A drone's liquid tank hangs between its four legs, held at one point on each. Design the link from leg to tank: 1,200 a year.

- The leg is a 16 mm tube with no hole here, leaning 19.5° from vertical. It must not be drilled.
- The tank's flank leans 28° from vertical, in the same direction.
- Two M4 brass inserts sit in the flank, 35 mm apart on a level line centred on the leg. Their faces lie 13.3 mm from the leg's axis, measured square to the flank, and stand 0.8 mm proud of the plastic. Each may stray by 0.7 mm.
- The full tank and what hangs on it weigh about 12 kg, shared by four links. A hard landing makes that 220 N on each.
- The height on the leg is set at assembly, and the tank comes off for repair.
- Pesticide runs over it.

The leg may not be drilled and the height is set at assembly, so the link is a slit clamp with a pad for the tank. I mill the outline from 6061-T6, 20 mm high, then anodise it.

The pad must lie flat on inserts that lean 28° while the leg leans 19.5°. So the 16.1 mm bore is cut 8.5° off the outline's own axis, on an angle plate. The pad's face is 13.27 mm from the bore's axis; it is 45 mm wide and 3.5 mm thick. Its two holes are 5.5 mm: an M4 screw can then shift by 0.75 mm, which covers the inserts' stray.

Opposite the pad, a 1.2 mm slit runs between two ears. One M3 screw, clear in one ear and threaded in the other, closes them. Its 5.5 mm head overlaps the blend at the ear's root by 0.8 mm, and on the plain ear it would sit 0.1 mm high on that side. So the clear ear has a 6 mm spot face round its hole, sunk 0.1 mm below the ear's flat so that the whole head bears. The slit is cut last, so the bore stays round while it is machined. The clamp's grip under 220 N is still to be tested.

The part in CadQuery (millimetres):

```python
"""Tank bracket. Its pad lies on the tank's flank; the bore follows the leg.

The origin is on the leg's axis. z runs up the flank, 28 degrees from vertical, and the tank is toward -x.
"""

import math
import cadquery as cq

SIDES = (1, -1)
M3_CLEAR = 3.4
sin = lambda a: math.sin(math.radians(a))
cos = lambda a: math.cos(math.radians(a))
tan = lambda a: math.tan(math.radians(a))
LEG_BORE = 16.1
SPLAY = 19.5
SKID_X = 258
PAD_D = 35
SKID_Z = PAD_D / 2
TANK_HALF = 150
BELT_Z = 286
FLANK = 28
TANK_INSERT_RIM = 0.8
TANK_CLEAR = 5.5  # the moulded-in inserts stray by up to 0.7, so what is screwed to them has wide holes
BRACKET_Z, BRACKET_H, BRACKET_R, BRACKET_PAD, BRACKET_W, BRACKET_SCREW, BRACKET_EAR, BRACKET_PINCH, BRACKET_SLIT, BRACKET_BLEND = 303, 20, 11, 3.5, 45, 17.5, (17, 10), 13.5, 1.2, 3.2
BRACKET_SPOT = (6, 0.1)  # the pinch screw's spot face, width and depth: its head would else ride on the blend
BRACKET_X = SKID_X - (BRACKET_Z - SKID_Z) * tan(SPLAY)
BRACKET_REACH = round((BRACKET_X - TANK_HALF) * cos(FLANK) + (BRACKET_Z - BELT_Z) * sin(FLANK) - TANK_INSERT_RIM, 2)


def on_barrel(edge):
    c = edge.Center()
    return abs(math.hypot(c.x, c.y) - BRACKET_R) < 0.01 and abs(c.y) > 1


pad = (
    cq.Workplane("XY", origin=(-BRACKET_REACH, 0, 0))
    .box(BRACKET_PAD, BRACKET_W, BRACKET_H, centered=(False, True, True))
    .edges("|Z")
    .fillet(1)
)
ear = (
    cq.Workplane("XY")
    .box(BRACKET_EAR[0], BRACKET_EAR[1], BRACKET_H, centered=(False, True, True))
    .edges("|Z")
    .fillet(1)
)
bore = cq.Workplane("XY").cylinder(2 * BRACKET_H, LEG_BORE / 2).rotate((0, 0, 0), (0, 1, 0), FLANK - SPLAY)
slit = cq.Workplane("XY").box(2 * BRACKET_EAR[0], BRACKET_SLIT, 2 * BRACKET_H, centered=(False, True, True))

result = (
    cq.Workplane("XY")
    .cylinder(BRACKET_H, BRACKET_R)
    .union(pad)
    .union(ear)
    .edges("|Z")
    .filter(on_barrel)
    .fillet(BRACKET_BLEND)
    .cut(bore)
    .cut(slit)
    .copyWorkplane(cq.Workplane("YZ", origin=(-BRACKET_REACH + BRACKET_PAD, 0, 0)))
    .pushPoints([(s * BRACKET_SCREW, 0) for s in SIDES])
    .hole(TANK_CLEAR, BRACKET_PAD)
    .copyWorkplane(cq.Workplane("XZ", origin=(BRACKET_PINCH, -BRACKET_EAR[1] / 2, 0)))
    .cboreHole(3, M3_CLEAR, BRACKET_EAR[1] / 2, BRACKET_EAR[1])
    .copyWorkplane(cq.Workplane("XZ", origin=(BRACKET_PINCH, BRACKET_SPOT[1] - BRACKET_EAR[1] / 2, 0)))
    .circle(BRACKET_SPOT[0] / 2)
    .cutBlind(BRACKET_EAR[1] / 2)
)
```
